Dust bags sit in a chamber behind a plug-in door in a vacuum robot's dock. While the robot is being emptied, a suction motor holds the chamber below room pressure, and any leak at the door costs suction.

- Chamber mouth: 163 × 139 mm, corner radius 8.5 mm.
- Door plug: 159 × 135 mm, corner radius 6.5 mm, 7 mm deep, centred in the mouth; a flange behind it covers the mouth's edge.
- The user pulls the door out and pushes it back by hand at each change of bag. The gasket is bonded to the door and comes out with it.
- Dry, dusty air at room temperature.
- 300,000 a year.

Plug and mouth leave a gap of 2 mm all round, and sealing there needs no clamp on the door. A foam ring 2.8 mm wide fills it. Its inside, 159 × 135 mm, is the plug's own outline; its outside, 164.6 × 140.6 mm, is 0.8 mm larger than the mouth on every side. The foam is therefore squeezed by 0.8 / 2.8 = 29 %, which takes up the moulded parts' tolerances and still lets the door go in by hand.

The ring is 5 mm thick on a plug 7 mm deep. The last 2 mm of the plug stay bare and lead the door into the mouth before the foam touches. The section is a plain rectangle, so no mould is needed. But a steel-rule die would not cut the ring true from 5 mm sheet: it is narrower than the sheet is thick, and soft foam gives way under the blades, which leaves the edges hollow just where they seal. The ring is therefore a strip 5 mm wide, slit from self-adhesive foam split to 2.8 mm, and wound round the plug against the flange with its adhesive inward. The plug measures 577 mm round, and the middle of the foam 577 + 2.8 π = 586 mm. The strip is laid on without stretching it, as stretched foam would draw back and open the joint, and is cut 2 mm past the point where it meets its beginning, so that its ends press together and leave no leak.

CAD program (OpenSCAD, mm):

```openscad
// Bag door gasket, as it sits on the plug.
//
// Seen from the front, x runs right from the dock's middle and y up from the floor,
// so the ring's middle is at (16, 221). z runs toward the user; the flange is at z = 5.

$fn = 96;

DOCK_WALL = 3.5;
BAG_BOX = [-69, 101, 148, 294];  // x0, x1, y0, y1
THICKNESS = 5;
eps = 0.01;

module rect(x0, x1, y0, y1, r) {
    translate([x0 + r, y0 + r])
        offset(r = r)
            square([x1 - x0 - 2 * r, y1 - y0 - 2 * r]);
}

module bag_outline(less = 0) {
    rect(BAG_BOX[0] + less, BAG_BOX[1] - less,
         BAG_BOX[2] + less, BAG_BOX[3] - less, 12 - less);
}

difference() {
    linear_extrude(THICKNESS)
        bag_outline(DOCK_WALL - 0.8);
    translate([0, 0, -eps])
        linear_extrude(THICKNESS + 2 * eps)
            bag_outline(DOCK_WALL + 2);
}
```
